A hydraulic damper resists the bending of a prosthetic knee; this is its body, 1,500 a year. The datum is its lower pivot axis, with height along the rod. It rocks on two flanged bushes, 12 mm across and 6.5 mm deep, between faces 46.2 mm apart. A 25 mm piston, 11 mm high, travels 42 mm down from 84 mm (its top), and a gland with an M28 x 1 thread closes the bore at 103 mm. Below, a 22 mm accumulator piston needs a bore closed at 22 mm, shut by an M24 x 1 cap at -16 mm. Two 9 mm valve sleeves stand 21 mm behind the axis and 13 mm to each side, from 24 to 43 mm, with 10 mm motors above. The motors' case is 16.4 mm across round each, and two M2.5 screws hold it on the block at 43 mm, 18.3 mm to each side and 8.5 mm behind the axis. Check valves of 8 x 7 mm and a relief valve of 5.5 x 7 mm are pressed in. Oil reaches 160 bar on either side of the piston, which puts 7.85 kN on the pivots. A strain gauge, 12 x 10 mm, must sense that force. With the knee fully bent, the thigh's connector comes down to 108 mm behind the bore. If it is aligned 7 degrees back, it comes down to 107 mm at 16 mm behind the axis, and to 101 mm at 28 mm.

Pressure, bearings and valves meet in one body, so I mill it from 7075-T6, hone the bore and hard-anodise it. One piece has no flange joint to leak between piston and valves.

The barrel is 16.2 mm in radius, hollowed at the back to clear the motors. That leaves 3.7 mm of wall, too thick for the thin-wall formula. The hoop stress at the bore's surface is 16 MPa × (16.2² + 12.5²) / (16.2² - 12.5²) = 63 MPa. Near the gland the bore widens to 26 mm, so the seals never touch the edge of the upper port; there the stress is 74 MPa.

The main bore ends at 30 mm and the accumulator's at 22 mm. The 8 mm between them hold the 7 mm long relief valve and one check valve. Straight 3.5 mm drillings link bores and valves, and plugs close their mouths. A rib behind the barrel carries oil to the rod side, and its drilling ends in an M5 filling port.

A groove 12 mm high and 2 mm deep, just above one pivot bush, narrows the load's path there and takes the gauge.

The model, in build123d:

```python
"""Cylinder."""

import math
from build123d import *

FLEXION = 135
CRANK, CRANK_ANGLE = 28, 28


def sin(degrees):
    return math.sin(math.radians(degrees))


def cos(degrees):
    return math.cos(math.radians(degrees))


def tan(degrees):
    return math.tan(math.radians(degrees))


FRAME_BOTTOM = -277


def male(d, pitch, z0, z1):
    return {"male": True, "d": d, "pitch": pitch, "from": [0, 0, z0], "to": [0, 0, z1]}


def female(d, pitch, start, way, depth):
    return {"male": False, "d": d, "pitch": pitch, "from": list(Vector(start)), "to": list(Vector(start) + Vector(way) * depth)}


UP, DOWN, SIDES = (0, 0, 1), (0, 0, -1), (1, -1)
TAP_RUN = 2                             # pitches drilled past a thread
STANDING = (Align.CENTER, Align.CENTER, Align.MIN)
PYRAMID_TOP = 19.5
PYRAMID_FLATS = 17.5
UNDERCUT = 14
SQUARE_Z = -5.5
PYRAMID_SCREWS = [(s * 9, t * 11.4) for s in SIDES for t in SIDES]
GRIP_Z = 15
GRIP_R = PYRAMID_FLATS / 2 - (PYRAMID_TOP - GRIP_Z) * tan(UNDERCUT)
GRIPS = [Plane((GRIP_R * cos(a), GRIP_R * sin(a), GRIP_Z), z_dir=(cos(a) * cos(UNDERCUT), sin(a) * cos(UNDERCUT), -sin(UNDERCUT)))
         for a in range(0, 360, 90)]
GRIP_HOLES = [female(8, 1.25, p.origin + p.z_dir * 15.5, -p.z_dir, 13.5) for p in GRIPS]
TOP_THREAD = male(36, 1.5, 30, 22)
BASE_RING = 14
BASE_HEIGHT = 20
BASE_ROOF = BASE_RING + 0.5
PILOT_END = BASE_ROOF - BASE_HEIGHT - 1
HUB_SLIT = 2.5
STEM_FLOOR = 7
BASE_PINCH, HUB_PINCH = (8, -23.5, 6), (7.5, -10, 26)
NOSE_R = 30
HUB_R = 12
LUG_R = 8
LOCK_ANGLE, LOCK_SEAT = 155, 15
LOCK = Vector(0, cos(LOCK_ANGLE), sin(LOCK_ANGLE))
GUARD_SCREW_X = 9
GUARD_SCREW_ANGLE = 158
GUARD_WAY = Vector(0, cos(GUARD_SCREW_ANGLE), sin(GUARD_SCREW_ANGLE))
GUARD_SCREWS = [GUARD_WAY * NOSE_R + (s * GUARD_SCREW_X, 0, 0) for s in SIDES]
FLANK_ANGLE = CRANK_ANGLE - math.degrees(math.acos((HUB_R - LUG_R) / CRANK))
STOP_T = 3.5
STOP_LEVER = 14.5
STOP_SCREW_X = 3.2
STOP_SEAT = Plane(Rot(FLANK_ANGLE - FLEXION + 90, 0, 0) * Pos(0, STOP_LEVER, -HUB_R - STOP_T))
BORE_D = 25
STORE_D = 22
BLOCK_HALF, BLOCK_FRONT, BLOCK_BOTTOM, BLOCK_TOP, BARREL_TOP = 22, -16.5, -16, 43, 103
STEP_Y, STEP_Z = 15, 7.5                                    # the block is cut back under the valves
VALVE_X, VALVE_Y, VALVE_ROOM = 13, 21, 8.5
VALVE_R = math.hypot(VALVE_X, VALVE_Y)
VALVE_ANGLE = math.degrees(math.atan2(VALVE_Y, VALVE_X))
BARREL_R, BLOCK_BACK, RIB_BACK = VALVE_R - VALVE_ROOM, VALVE_Y + BLOCK_HALF - VALVE_X, 28
STORE_ROOF, BORE_FLOOR, RETURN_Z, PORT_Z, TOP_PORT_Z = 22, 30, 19.5, 32.5, 86
GALLERY_D, PLUG_D, BIG_PLUG_D, BIG_PLUG_LENGTH, LEAD_IN = 3.5, 4, 9, 10, 0.5
CHECK_D = 8
CHECK_THROAT = 7.5
CHECK_TOP = 29
CHECKS = [(-4.5, 0), (0, VALVE_Y)]
OVERLOAD_X, OVERLOAD_D, OVERLOAD_THROAT = 6.5, 5.5, 5               # the relief valve, from under the piston to the accumulator
MOMENT_Z, MOMENT_WIDTH, MOMENT_X = 16.5, 12, BLOCK_HALF - 2         # the gauge's groove necks the load path just above a pivot bush
GALLERIES = [((-BLOCK_HALF, VALVE_Y, PORT_Z), (1, 0, 0), BLOCK_HALF),                       # rod side to the extension valve
             (((VALVE_R + BLOCK_HALF - VALVE_X) * cos(VALVE_ANGLE), (VALVE_R + BLOCK_HALF - VALVE_X) * sin(VALVE_ANGLE), PORT_Z),
              (-cos(VALVE_ANGLE), -sin(VALVE_ANGLE), 0), 23),                               # piston side to the flexion valve
             ((-BLOCK_HALF, VALVE_Y, RETURN_Z), (1, 0, 0), BLOCK_HALF + VALVE_X),           # return under both valves
             ((0, BLOCK_BACK, RETURN_Z), (0, -1, 0), 21),                                   # return to the accumulator
             ((0, RIB_BACK, TOP_PORT_Z), (0, -1, 0), 17)]                                   # rib to the rod side
FILL_Z = BARREL_TOP - 6
FILL_STEP_Y = 16
FILL_PORT = 0, VALVE_Y, FILL_Z
MOUTH_D, MOUTH_Z = BORE_D + 2 * LEAD_IN, 84                 # the bore is wider down to under its port, so that no seal touches that edge
EYE_LENGTH = 22
ROD_LENGTH, PISTON_HEIGHT = 78, 11
SPRING_Z = -40
SPRING_LENGTH = 52
SLEEVE_D = 9
SLEEVE_Z = 24
SEAT_FLOOR, DRAIN_D = 22.3, 5
SERVO_SCREWS = [(s * 18.3, 8.5) for s in SIDES]
PIVOT_SEAT = 34.4
PIVOT_BUSH_D = 12
PIVOT_HOLE = 7.2
PIVOT_SHOULDER = 29
PIVOT_THREAD = 31
PIVOT_HEAD = PIVOT_SEAT + 1
CASE_TILT = 5
CASE = Plane((0, -33.7, -126), x_dir=(-1, 0, 0), z_dir=(0, cos(CASE_TILT), sin(CASE_TILT)))
CASE_DEPTH = 13.2
CASE_EAR = 54
CASE_EAR_T = 2
CASE_EARS = [(0, CASE_EAR), (6, -CASE_EAR)]
PAD_TILT = 14.5
PAD = Plane((0, 47.2, -180), x_dir=(-1, 0, 0), z_dir=(0, cos(PAD_TILT), -sin(PAD_TILT)))
PAD_SCREW = 23.5
CLAMP_SLIT = 2.5
CLAMP_SEAT = 9
CLAMP_SCREW_Y = 22.5
CLAMP_SCREW_Z = (6.5, 17.5)
CLAMP_SCREWS = [(CLAMP_SEAT, CLAMP_SCREW_Y, FRAME_BOTTOM + z) for z in CLAMP_SCREW_Z]
SEAT_Z = 60
SEAT_SLOPE = 11
HOUSING_FOOT = Plane((0, 0, SEAT_Z), x_dir=(1, 0, 0), z_dir=(0, -sin(SEAT_SLOPE), cos(SEAT_SLOPE)))
ANKLE_BOLT_X = 10.5
ANKLE_BOLT_AT = 23
THREADS = {     # of the whole leg; this part uses only those of "Cylinder"
    "Connector hub": [female(12, 1.75, (0, 0, PILOT_END), UP, STEM_FLOOR - PILOT_END), female(6, 1, (-HUB_SLIT / 2, *HUB_PINCH[1:]), (-1, 0, 0), 15)],
    "Connector base": [female(36, 1.5, (0, 0, 0), UP, 11.5), female(5, 0.8, (-HUB_SLIT / 2, *BASE_PINCH[1:]), (-1, 0, 0), 12)],
    "Top receiver": [TOP_THREAD, *GRIP_HOLES],
    "Lower receiver": GRIP_HOLES,
    "Pyramid": [female(5, 0.8, (x, y, SQUARE_Z), UP, 7.7) for x, y in PYRAMID_SCREWS],
    "Knee head": [female(5, 0.8, LOCK * LOCK_SEAT, -LOCK, 11.5), *(female(3, 0.5, place, -GUARD_WAY, 8) for place in GUARD_SCREWS)],
    "Shin frame": [*(female(3, 0.5, STOP_SEAT.from_local_coords((s * STOP_SCREW_X, 0)), -STOP_SEAT.z_dir, 7) for s in SIDES),
                   *(female(3, 0.5, CASE.from_local_coords((x, y, CASE_DEPTH - CASE_EAR_T)), -CASE.z_dir, 7) for x, y in CASE_EARS),
                   *(female(3, 0.5, PAD.from_local_coords((0, s * PAD_SCREW, 0)), -PAD.z_dir, 6) for s in SIDES),
                   *(female(5, 0.8, (-CLAMP_SLIT / 2, y, z), (-1, 0, 0), 17) for _, y, z in CLAMP_SCREWS)],
    "Pivot insert": [female(14, 1, (0, 0, PIVOT_HEAD), DOWN, PIVOT_HEAD - PIVOT_THREAD)],
    "Pivot pin": [male(14, 1, PIVOT_SHOULDER, PIVOT_HEAD)],
    "Cylinder": [female(28, 1, (0, 0, BARREL_TOP), DOWN, 9), female(24, 1, (0, 0, BLOCK_BOTTOM), UP, 7), female(5, 0.8, FILL_PORT, DOWN, 8.2),
                 *(female(2.5, 0.45, (x, y, BLOCK_TOP), DOWN, 5) for x, y in SERVO_SCREWS)],
    "Gland": [male(28, 1, 95, 101)],
    "Accumulator cap": [male(24, 1, -10, BLOCK_BOTTOM + 1.5)],
    "Accumulator piston": [female(4, 0.7, (0, 0, SPRING_Z + SPRING_LENGTH), UP, 4.5)],
    "Piston": [female(8, 1, (0, 0, 0), DOWN, PISTON_HEIGHT)],
    "Piston rod": [male(8, 1, -11, -2), male(8, 1, ROD_LENGTH + 10, ROD_LENGTH + 2)],
    "Rod eye": [female(8, 1, (0, 0, -EYE_LENGTH), UP, 11.5)],
    "Shock housing": [female(8, 1.25, HOUSING_FOOT.from_local_coords((s * ANKLE_BOLT_X, ANKLE_BOLT_AT)), HOUSING_FOOT.z_dir, 17) for s in SIDES],
}


def rod(d, start, way, length):
    return Solid.make_cylinder(d / 2, length, Plane(start, z_dir=way))


def tapped(hole):
    """A tapped hole with the drilled depth under its thread."""
    start, way = Vector(hole["from"]), Vector(hole["to"]) - Vector(hole["from"])
    return rod(hole["d"], start, way, way.length) + rod(hole["d"] - hole["pitch"], start, way, way.length + TAP_RUN * hole["pitch"])


def block_outline():
    with BuildSketch() as outline:
        half = [(9, BLOCK_FRONT), (BLOCK_HALF, -9), (BLOCK_HALF, BLOCK_BACK)]
        Polygon(*half, *[(-x, y) for x, y in half[::-1]], align=None)
        fillet(outline.vertices().group_by(Axis.Y)[-1], BLOCK_HALF - VALVE_X)
        fillet(outline.vertices().filter_by(lambda v: v.Y < 0), 2)
    return outline.face()


def barrel_outline():
    """The barrel and the rib that carries the rod side's oil way; the valve motors stand in its two hollows."""
    x, y, rib = BARREL_R * cos(VALVE_ANGLE), BARREL_R * sin(VALVE_ANGLE), VALVE_X - VALVE_ROOM
    with BuildSketch() as outline:
        with BuildLine():
            ThreePointArc((-x, y), (0, -BARREL_R), (x, y))
            RadiusArc((x, y), (rib, VALVE_Y), VALVE_ROOM)
            Polyline((rib, VALVE_Y), (rib, RIB_BACK), (-rib, RIB_BACK), (-rib, VALVE_Y))
            RadiusArc((-rib, VALVE_Y), (-x, y), VALVE_ROOM)
        make_face()
        fillet(outline.vertices().group_by(Axis.Y)[-1], 1.5)
    return outline.face()


def bore_steps():
    """Where the cylinder's bores narrow: the smaller diameter, the height, and the way out."""
    gland, cap = (thread["to"][2] - out * TAP_RUN * thread["pitch"] for thread, out in zip(THREADS["Cylinder"], SIDES))
    return [(STORE_D, cap, DOWN), (MOUTH_D, gland, UP), (BORE_D, MOUTH_Z, UP)]


with BuildPart() as cylinder:
    extrude(Pos(0, 0, BLOCK_BOTTOM) * block_outline(), BLOCK_TOP - BLOCK_BOTTOM, dir=UP)
    extrude(Pos(0, 0, BLOCK_TOP) * barrel_outline(), BARREL_TOP - BLOCK_TOP, dir=UP)
    with Locations((0, STEP_Y, STEP_Z)):
        Box(60, 30, 40, align=(Align.CENTER, Align.MIN, Align.MAX), mode=Mode.SUBTRACT)
    with Locations((0, FILL_STEP_Y, FILL_Z)):       # sinks the fill screw under the connector's reach in deep flexion
        Box(60, 30, 40, align=(Align.CENTER, Align.MIN, Align.MIN), mode=Mode.SUBTRACT)
    with Locations((MOMENT_X, 0, MOMENT_Z)):
        Box(10, 80, MOMENT_WIDTH, align=(Align.MIN, Align.CENTER, Align.CENTER), mode=Mode.SUBTRACT)
    add([rod(BORE_D, (0, 0, BORE_FLOOR), UP, 80), rod(MOUTH_D, (0, 0, MOUTH_Z), UP, 30), rod(STORE_D, (0, 0, STORE_ROOF), DOWN, 40)], mode=Mode.SUBTRACT)
    add([tapped(hole) for hole in THREADS["Cylinder"]], mode=Mode.SUBTRACT)
    for d, z, out in bore_steps():      # lead the seals into the bores
        with Locations(Plane((0, 0, z), z_dir=out)):
            Cone(d / 2, d / 2 + LEAD_IN, LEAD_IN / tan(30), align=(Align.CENTER, Align.CENTER, Align.MAX), mode=Mode.SUBTRACT)
    for s in SIDES:     # valve seats and pivot bushes
        x = s * VALVE_X
        add([rod(SLEEVE_D, (x, VALVE_Y, SLEEVE_Z - 0.7), UP, 22), rod(SLEEVE_D - 0.3, (x, VALVE_Y, SEAT_FLOOR), UP, 2),
             rod(DRAIN_D, (x, VALVE_Y, RETURN_Z - 2), UP, 6), rod(PIVOT_BUSH_D, (s * BLOCK_HALF, 0, 0), (-s, 0, 0), PIVOT_HOLE)], mode=Mode.SUBTRACT)
    with Locations((0, VALVE_Y, BLOCK_TOP - 0.3)), GridLocations(2 * VALVE_X, 0, 2, 1):
        Cone(SLEEVE_D / 2, SLEEVE_D / 2 + 0.3, 0.3, align=STANDING, mode=Mode.SUBTRACT)
    # Seats of the check valves, which refill each side of the piston, and of the relief valve
    for x, y, d, throat in (*((x, y, CHECK_D, CHECK_THROAT) for x, y in CHECKS), (OVERLOAD_X, 0, OVERLOAD_D, OVERLOAD_THROAT)):
        add([rod(d, (x, y, CHECK_TOP), DOWN, CHECK_TOP - STEP_Z), rod(throat, (x, y, BORE_FLOOR + 0.5), DOWN, 2)], mode=Mode.SUBTRACT)
    add([rod(BIG_PLUG_D, (0, VALVE_Y, STEP_Z), UP, BIG_PLUG_LENGTH), rod(GALLERY_D, FILL_PORT, DOWN, BARREL_TOP - CHECK_TOP)], mode=Mode.SUBTRACT)
    for mouth, way, depth in GALLERIES:
        add([rod(GALLERY_D, mouth, way, depth), rod(PLUG_D, mouth, way, PLUG_D)], mode=Mode.SUBTRACT)

result = cylinder.part
```
